Between a robot arm's coupling and the frame of its spray tool lies a 21 mm gap; a filler piece there covers the coupling's screws and sets the tool's angle to within 1°, so that a locking screw finds its hole, but carries no load. On the coupling's axis a 30 mm boss passes through; from its 63 mm face stand four screw heads, 10 mm wide and 6 mm high, on a 50 mm circle at 45°, and a 6 mm dowel, 7 mm long, at x 0, y 25. The tool's frame is found by a steel sleeve of 10 mm diameter that fills the gap at x -28, y -36; the piece stands in spray mist, and five are made a year.

With no load to carry, the piece only has to keep its shape in the wet. HDPE takes up almost no water. It is cut from 25 mm sheet on a router, which also faces it down to 21 mm.

A 67 mm disc covers the coupling, and an ear reaches out to the sleeve. The angle comes from two holes: 6.1 mm for the dowel and 10.1 mm for the sleeve, 25 and 46 mm from the axis. Their 0.05 mm of play to each side lets the tool turn by little more than 0.5° each way.

The boss passes a 30.5 mm bore with room to spare, so it doesn't compete with those two. Four pockets, 11 mm wide and 7 mm deep, swallow the screw heads. The end of the ear also has a small countersunk screw hole.

The model, in CadQuery:

```python
"""Adapter. It covers the coupling's screws and clocks the tool for the locking screw; it carries no load.

The coupling's axis is x = y = 0, and z points to the arm: the coupling's 63 mm face is at z = -4, and the tool's frame at z = -25.
"""

from math import hypot
import cadquery as cq

PLAY = 0.1
FLANGE_PCD = 50
ADAPTER = 25
ADAPTER_D = 67
ADAPTER_EAR = (11, 17)
COUPLING = 4
COUPLING_BOSS = 30
COUPLING_PIN = (6, 16)
EAR_SLEEVE = 10  # diameter of the steel sleeve in the ear
ADAPTER_SINK, EAR_SCREW = (11, 7), (-32, -11)  # pockets for the coupling's screw heads; x and z of the screw in the ear
CARRIER_X = -28
BODY_RAIL_Y = -36


def adapter_body():
    half, tip = ADAPTER_EAR[0], BODY_RAIL_Y - ADAPTER_EAR[1]
    base = cq.Workplane("XY", origin=(0, 0, -ADAPTER))
    ear = (
        base.polyline([(CARRIER_X - half, 0), (CARRIER_X - half, tip), (CARRIER_X + half, tip), (CARRIER_X + half, 0)])
        .close()
        .extrude(ADAPTER - COUPLING)
        .edges("|Z and <Y").fillet(4)
        .edges("|Z and >Y and <X").fillet(1.5)
    )
    return (
        base.circle(ADAPTER_D / 2)
        .extrude(ADAPTER - COUPLING)
        .union(ear)
        .edges("|Z")
        .filter(lambda e: abs(hypot(e.Center().x, e.Center().y) - ADAPTER_D / 2) < 0.01 and e.Center().x < 0 and e.Center().y < 1)
        .fillet(3.5)
    )


ADAPTER_BORE = COUPLING_BOSS + 0.5


def ear_screw(d=2.1, depth=10.5, sink=6.1):
    """The countersunk hole in the end of the ear, as a solid to cut."""
    r, rim = d / 2, sink / 2 + 0.3
    return (
        cq.Workplane("XY", origin=(EAR_SCREW[0], BODY_RAIL_Y - ADAPTER_EAR[1], EAR_SCREW[1]))
        .polyline([(0, -1), (rim, -1), (rim, -0.3), (r, sink / 2 - r), (r, depth), (0, depth)])
        .close()
        .revolve(360, (0, 0), (0, 1))
    )


top = cq.Workplane("XY", origin=(0, 0, -COUPLING))

result = (
    adapter_body()
    .cut(ear_screw())
    .cut(top.center(0, FLANGE_PCD / 2).circle((COUPLING_PIN[0] + PLAY) / 2).extrude(-8))
    .cut(top.center(CARRIER_X, BODY_RAIL_Y).circle((EAR_SLEEVE + PLAY) / 2).extrude(-ADAPTER))
    .cut(top.circle(ADAPTER_BORE / 2).extrude(-ADAPTER))
    .cut(top.polarArray(FLANGE_PCD / 2, 45, 360, 4).circle(ADAPTER_SINK[0] / 2).extrude(-ADAPTER_SINK[1]))
)
```
